One link of an air-driven finger actuator is wanted. Two clips, 23 mm apart and 9 mm long, hold its ends in bores of 14.2 mm. A tape that can't stretch runs 18 mm below the axis and acts as the hinge, so the link must open like a fan by up to 50° as it's inflated. A straight finger needs 0.20 N m at this hinge at 1 bar, and the link's own stiffness comes on top when it bends. Relief is at 1.1 bar, and -0.5 bar pulls the finger straight again. It must pass air on to the next link, last 500,000 cycles and stand sweat and cleaner. We use 420,000 a year.

With an 18 mm lever, 0.20 N m takes 11 N, or 111 mm² at 1 bar. The folds are 21 mm over the crests and 12 mm at the roots, a mean area of 199 mm². The surplus is there for the wall's stiffness as it bends.

The crests stand 28.5 mm over the tape, so at 50° the 14 mm between the clips opens to 37 mm. Four folds hold 8 x 5.4 = 43 mm of wall, so they mainly unfold. A root lies at each clip's face, which lets the end folds open too.

The wall is 0.6 mm of copolyester elastomer, blow moulded with no joint in the folds. At 1.1 bar the hoop stress at a crest is 0.11 x 9.9 / 0.6 = 1.8 MPa.

Each end is half of a 14 mm neck. The link isn't made or fitted alone, as its open ends would leak: a digit's whole bellows, of five or seven links, is blown in one seamless length, and only the drawing parts it at the middle of each neck. A groove 1 mm deep at the neck's middle keeps it round under vacuum.

CAD program (build123d, mm):

```python
"""Bellows: the second of seven links, cut out of a digit's whole length.
x runs along the axis to the fingertip, from the middle of the holder at the hand's end. This link lies from x = 23 to 46, between the middles of its two clips."""

import math
from build123d import *

PITCH = 23  # from clip to clip
CLIP_W = 9
CREST_D, ROOT_D, FOLDS = 21, 12, 4
SKIN = 0.6  # at crests, flanks and roots alike: the parison is extruded thicker where it becomes a crest
OPEN_PITCH, OPEN_CREST_D = 47, 17  # it is blown with its folds further open than any curl draws them, and then heat-set closed
CREST_R, ROOT_R = 1.1, 0.5
NECK_D = 14
NECK_L = 7.6
NECK_GROOVE = 3
WAIST_D, BEAD_X = 11, 2.4  # only at the two ends of the whole bellows: a bead behind a holder's collar, on which the vacuum pulls; this link has none
NOZZLE_D = 8
NOZZLE_BORE = 7.1
NOZZLE_END = 5.5
LONG = 7


def fold_arcs(middle, pitch, crest_d, inside):
    """Roots and crests of one fold group, each as three points. It begins and ends with a root, at a clip's face"""
    crest, root = crest_d / 2 - CREST_R, ROOT_D / 2 + ROOT_R
    step, rise = (pitch - CLIP_W) / FOLDS / 2, crest - root
    lean = math.atan2(step, rise) - math.asin((CREST_R + ROOT_R) / math.hypot(step, rise))
    cos, sin = math.cos(lean), math.sin(lean)
    arcs = []
    for k in range(-1, 2 * FOLDS):
        x = middle + (k + 1 - FOLDS) * step
        y, r, way = (root, ROOT_R + inside * SKIN, -1) if k % 2 else (crest, CREST_R - inside * SKIN, 1)
        arcs.append([(x - r * cos, y + way * r * sin), (x, y + way * r), (x + r * cos, y + way * r * sin)])
    return arcs


def bellows_body(groups, inside=False, longer=0, opened=False):
    """A digit's whole bellows as a solid, or the air in it: nozzle, fold groups, necks and closed tip. The root holder is the origin. opened: as it is first blown."""
    skin = SKIN if inside else 0
    pitch, crest_d = (OPEN_PITCH, OPEN_CREST_D) if opened else (PITCH, CREST_D)
    neck, waist, face, tip = NECK_D / 2 - skin, WAIST_D / 2 - skin, CLIP_W / 2 + ROOT_R, groups * pitch
    nozzle, end = (NOZZLE_BORE if inside else NOZZLE_D) / 2, -NOZZLE_END - longer
    with BuildPart() as body:
        with BuildSketch() as outline:
            with BuildLine():
                run = [(end, 0), (end, nozzle), (skin / 2 - BEAD_X, nozzle), (skin / 2, neck), (BEAD_X - skin - 0.4, neck), (BEAD_X - skin - 0.1, neck - 0.3),
                       (BEAD_X - skin, nozzle), (face + skin, nozzle), (face + skin, waist)]
                for k in range(1, groups + 1):
                    first, last = 1 if k == 1 else 0, -1 if k == groups else None  # at an end holder the flank runs on to the waist
                    for arc in fold_arcs((k - 0.5) * pitch, pitch, crest_d, inside)[first:last]:
                        Polyline(*run, arc[0])
                        ThreePointArc(*arc)
                        run = [arc[2]]
                    if k < groups:
                        half = [(0.4 + skin / 3, ROOT_D / 2 - skin), (NECK_GROOVE / 2 + skin / 3, neck), (NECK_L / 2 - skin, neck)]
                        run += [(k * pitch + side * x, y) for side in (-1, 1) for x, y in half[::side]]
                near, far, bevel = tip - BEAD_X + skin, tip + BEAD_X - skin, 1.5 - 0.6 * skin
                Polyline(*run, (tip - face - skin, waist), (near, waist), (near + 0.1, neck - 0.3), (near + 0.4, neck), (far - bevel, neck), (far, neck - bevel), (far, 0), (end, 0))
            make_face()
            corners = [(tip - face - skin, waist)]  # the end flanks' feet and the necks' shoulders
            if not inside:
                corners += [(face, nozzle), *[(k * pitch + side * NECK_L / 2, neck) for k in range(1, groups) for side in (-1, 1)]]
            fillet([outline.vertices().sort_by_distance((x, y, 0))[0] for x, y in corners], ROOT_R + skin)
        revolve(axis=Axis.X)
    return body.part


groups = LONG
k = 2

outside, inside = bellows_body(groups), bellows_body(groups, inside=True)
with BuildPart() as bellows:
    add(outside)
    add(inside, mode=Mode.SUBTRACT)
    if k > 1:
        split(bisect_by=Plane.YZ.offset((k - 1) * PITCH))
    if k < groups:
        split(bisect_by=Plane.YZ.offset(k * PITCH), keep=Keep.BOTTOM)

result = bellows.part
```
